- Holds a satellite antenna above the tail boom of an unmanned helicopter.
- Datum: top of the boom clamp, on the axis of its M6 thread, which is 9 mm deep.
- A compass is trapped by its 2 mm tab, with a 6.6 mm hole, between clamp and post. Its housing stands from 14 to 36 mm to one side of the axis and 34 mm high.
- Antenna: 76 mm across, 70 g, flat underside with an M6 thread 10 mm deep in the middle. It must clear the compass by at least 5 mm.
- Nothing near the compass may be magnetic.
- Shaking of up to 10 g; rain and chemicals.
- 100 a year.

The compass decides the material: steel 14 mm away would pull its reading, so the post is 6061, turned in one piece with a stud at each end.

The antenna overhangs the compass housing, so the post must lift it over. A body 39 mm long, standing on the 2 mm tab, puts the antenna's underside at 41 mm, 7 mm above the housing.

The lower stud passes the tab and enters the clamp by 7.5 mm. The upper one is 8 mm long. Both have a 4.6 mm neck, 2 mm long, where the thread runs out, so the body's faces pull up flat. At 9 mm the body is wide enough to clamp the tab round its hole.

No spanner could pull a body that is round all over down on the tab, and under shaking a post that is only hand-tight can work loose and let the compass turn. So the body has two flats 7 mm apart and 8 mm long, halfway up; they also let a spanner hold the post while the antenna is screwed on or off.

The neck is the weakest place. At 10 g the antenna pushes sideways with 7 N, some 47 mm up: 330 N mm on 9.6 mm³, or 34 MPa.

The part in FreeCAD (millimetres):

```python
"""Antenna post. z = 0 is the foot of its body, on top of the compass's tab, 2 above the top of the boom clamp."""

import FreeCAD as App
import Part
from FreeCAD import Vector

BOOM_Z = 413
ANTENNA_Z = 492
ANTENNA_FOOT = 38
ANTENNA_POST = ANTENNA_Z - BOOM_Z - ANTENNA_FOOT - 2


def turned(outside):
    """Revolves a (d, z) profile about the z axis."""
    profile = [(0, outside[0][1])] + outside + [(0, outside[-1][1])]
    points = [Vector(d / 2, 0, z) for d, z in profile]
    face = Part.Face(Part.makePolygon(points + points[:1]))
    return face.revolve(Vector(0, 0, 0), Vector(0, 0, 1), 360)


def make_antenna_post():
    top = ANTENNA_POST
    post = turned([(4.8, -9.5), (6, -8.9), (6, -2), (4.6, -2), (4.6, 0), (9, 0), (9, top), (4.6, top), (4.6, top + 2), (6, top + 2), (6, top + 7.4), (4.8, top + 8)])
    for y in (-7.5, 3.5):  # two flats for a spanner of 7
        post = post.cut(Part.makeBox(10, 4, 8, Vector(-5, y, top / 2 - 4)))
    return post


result = make_antenna_post()
Part.show(result)
```
